Design the piece that holds the left wheel's bearings and motor under a mobile robot's steel frame. Distances "out" are from the robot's middle; "behind" is from the wheel axis.

- Frame underside 34 above the axis; M4 screws come down 14 and 101 behind, each at 92 and 108 out.
- Two 608 bearings (22 x 7), outer faces at 86 and 123 out.
- Motor 57 across, M3 on a 27 square, level with the axis and nominally 69 behind, its mounting face 91 out. It slides 2.5 either way to tension a belt, and carries a 6 mm magnet on its inboard shaft end. Its leads leave inboard too, 22 above the shaft.
- Four standoffs clamp the motor with 2000 N through a 36 mm square steel plate. A jack screw pushes forward at 108 behind, 92 out, level with the axis, with 70 N.
- A belt cover joins at 121 out, on two 7 mm pilots with M3 screws, 34 behind and 22 above and below the axis.
- Wheel load 190 N at 168 out, when someone steps on the middle of the robot. 400 a year.

The wheel overhangs its bearings, so the outboard one sees 190 x 78.5 / 30 = 497 N. Over a 22 x 7 seat that is 3 MPa, which printed PETG bears.

The part prints with its 5 mm motor wall on the bed. Both bearing seats are then bored to 21.94, since a print is not round enough for a press fit. The program draws them at 21.4, for the print, so that the cutter has 0.27 all round: printed at the finished size, they would leave it nothing sure to bore. Their lead-ins are deeper by as much, and keep 0.5 after boring. The tube round them is 30 outside, tied to the 3 mm outer wall by 4 mm ribs.

The motor wall has slots for four studs, the magnet and the motor's leads, each with 5 mm of travel. The steel plate spreads the clamping to about 2 MPa. A ledge beside the wall takes the jack screw. A pad, 30 wide, reaches up to the frame and holds the four M4 inserts. Two stepped holes take the cover's pilots, with M3 inserts below them.

The part in CadQuery (millimetres):

```python
"""Left carrier. The origin is on the wheel axis, 86 out from the robot's middle; x runs behind, y up and z out."""

import math
import cadquery as cq

WHEEL_D = 152
FRAME_Z = 110
CLEAR = {2: 2.4, 2.5: 2.9, 3: 3.4, 4: 4.5, 5: 5.5, 8: 8.4, 10: 10.5}
INSERT_L = {2: 4, 2.5: 4, 3: 6, 4: 8, 5: 8}
LEAD_IN = 0.5
PRESS = 0.06
BORE_STOCK = 0.27  # left all round in the printed bearing seats, which are then bored to 21.94
BELT_PITCH = 2
BELT_TEETH = 120
MOTOR_TEETH = 16
WHEEL_TEETH = 80
CARRIER_X, CARRIER_L, CARRIER_PLATE, CARRIER_WALL = 86, 35, 5, 3
POD_FRONT_R = 31
POD_REAR_R = 33
CARRIER_PAD, CARRIER_HOLES = (-12, 108, 30), [(92, 14), (108, 14), (92, 101), (108, 101)]
POD_POSTS = [(34, 22), (34, -22)]
POD_PILOT = (7, 1.5)
BEARING_608 = (8, 22, 7)
BEARING_SPAN = 37
MOTOR_HOLES = 27
MOTOR_TRAVEL = 2.5
MAGNET = (6, 2.5)
JACK_TAB = (14, 12)
DRIVER = (50, 50, 7)
AXLE_DROP = FRAME_Z - WHEEL_D / 2
MOTOR_R, PULLEY_R = (n * BELT_PITCH / math.tau for n in (MOTOR_TEETH, WHEEL_TEETH))
CENTRES = 70
for _ in range(12):  # the distance at which the belt is taut
    BELT_ANGLE = math.asin((PULLEY_R - MOTOR_R) / CENTRES)
    CENTRES = (BELT_PITCH * BELT_TEETH - math.pi * (PULLEY_R + MOTOR_R) - 2 * BELT_ANGLE * (PULLEY_R - MOTOR_R)) / (2 * math.cos(BELT_ANGLE))


def block(xs, ys, zs):
    size = [abs(b - a) for a, b in (xs, ys, zs)]
    return cq.Workplane("XY").box(*size, centered=False).translate((min(xs), min(ys), min(zs)))


def insert_holes(m, places):
    """Seats of heat-set inserts, with room for the melt under them."""
    return places.cskHole(m + 1, m + 1 + 2 * 0.3, 90, INSERT_L[m] + 1.5)


def polar(r, degrees, about=(0, 0)):
    return about[0] + r * math.cos(math.radians(degrees)), about[1] + r * math.sin(math.radians(degrees))


def pod_section(front_r, rear_r, rear_x):
    slant = math.degrees(math.acos((front_r - rear_r) / rear_x))
    a, b = polar(front_r, slant), polar(rear_r, slant, (rear_x, 0))
    return (
        cq.Workplane("XY")
        .moveTo(*a)
        .threePointArc((-front_r, 0), (a[0], -a[1]))
        .lineTo(b[0], -b[1])
        .threePointArc((rear_x + rear_r, 0), b)
        .close()
    )


def make_left_carrier():
    _, outside, width = BEARING_608
    rear = CENTRES + MOTOR_TRAVEL
    carrier = (
        pod_section(POD_FRONT_R, POD_REAR_R, rear)
        .extrude(CARRIER_L)
        .union(block(CARRIER_PAD[:2], (0, AXLE_DROP), (0, CARRIER_PAD[2])))
        .union(block((CENTRES, CARRIER_PAD[1]), (-JACK_TAB[0] / 2, 0), (0, JACK_TAB[1])))  # the jack screw bears here
    )

    motor_room = (
        cq.Workplane("XY", origin=(CENTRES, 0, CARRIER_PLATE))
        .slot2D(2 * MOTOR_TRAVEL + 2 * (POD_REAR_R - CARRIER_WALL), 2 * (POD_REAR_R - CARRIER_WALL))
        .extrude(CARRIER_L)
    )
    pockets = (  # pockets between the bearing tube's ribs
        cq.Workplane("XY", origin=(0, 0, CARRIER_PLATE))
        .circle(POD_FRONT_R - CARRIER_WALL)
        .circle(outside / 2 + 4)
        .extrude(CARRIER_L)
        .cut(cq.Workplane("XY").box(99, 4, 99))
        .cut(cq.Workplane("XY").box(4, 99, 99))
        .cut(cq.Workplane("XY").box(99, 99, 99, centered=False))
    )
    carrier = carrier.cut(motor_room).cut(pockets)

    carrier = carrier.union(cq.Workplane("XY").circle(outside / 2 + 4).extrude(BEARING_SPAN))
    seat = outside - PRESS - 2 * BORE_STOCK  # as printed
    seat_mouth = seat + 2 * (LEAD_IN + BORE_STOCK)
    carrier = (
        carrier.copyWorkplane(cq.Workplane("XY", origin=(0, 0, BEARING_SPAN)))
        .pushPoints([(0, 0)])
        .hole(outside - 4, BEARING_SPAN)
        .pushPoints([(0, 0)])
        .cskHole(seat, seat_mouth, 90, width)
        .copyWorkplane(cq.Workplane(cq.Plane((0, 0, 0), (1, 0, 0), (0, 0, -1))))
        .pushPoints([(0, 0)])
        .cskHole(seat, seat_mouth, 90, width)
    )

    slots = (  # the motor slides to tension the belt
        cq.Workplane("XY", origin=(CENTRES, 0, 0))
        .rarray(MOTOR_HOLES, MOTOR_HOLES, 2, 2)
        .slot2D(2 * MOTOR_TRAVEL + CLEAR[3], CLEAR[3])
        .pushPoints([(0, 0)])
        .slot2D(2 * MOTOR_TRAVEL + MAGNET[0] + 3, MAGNET[0] + 3)
        .pushPoints([(0, DRIVER[1] / 2 - 3)])
        .slot2D(2 * MOTOR_TRAVEL + 6, 6)
        .extrude(CARRIER_PLATE)
    )
    carrier = carrier.cut(slots)

    pad_top = cq.Workplane("ZX", origin=(0, AXLE_DROP, 0))
    carrier = insert_holes(4, carrier.copyWorkplane(pad_top).pushPoints([(x - CARRIER_X, y) for x, y in CARRIER_HOLES]))

    pilot_depth = POD_PILOT[1] + 0.2
    carrier = (
        carrier.copyWorkplane(cq.Workplane("XY", origin=(0, 0, CARRIER_L)))
        .pushPoints(POD_POSTS)
        .hole(POD_PILOT[0] + 0.5, pilot_depth)
    )
    pilot_floor = cq.Workplane("XY", origin=(0, 0, CARRIER_L - pilot_depth))
    return insert_holes(3, carrier.copyWorkplane(pilot_floor).pushPoints(POD_POSTS))


result = make_left_carrier()
```
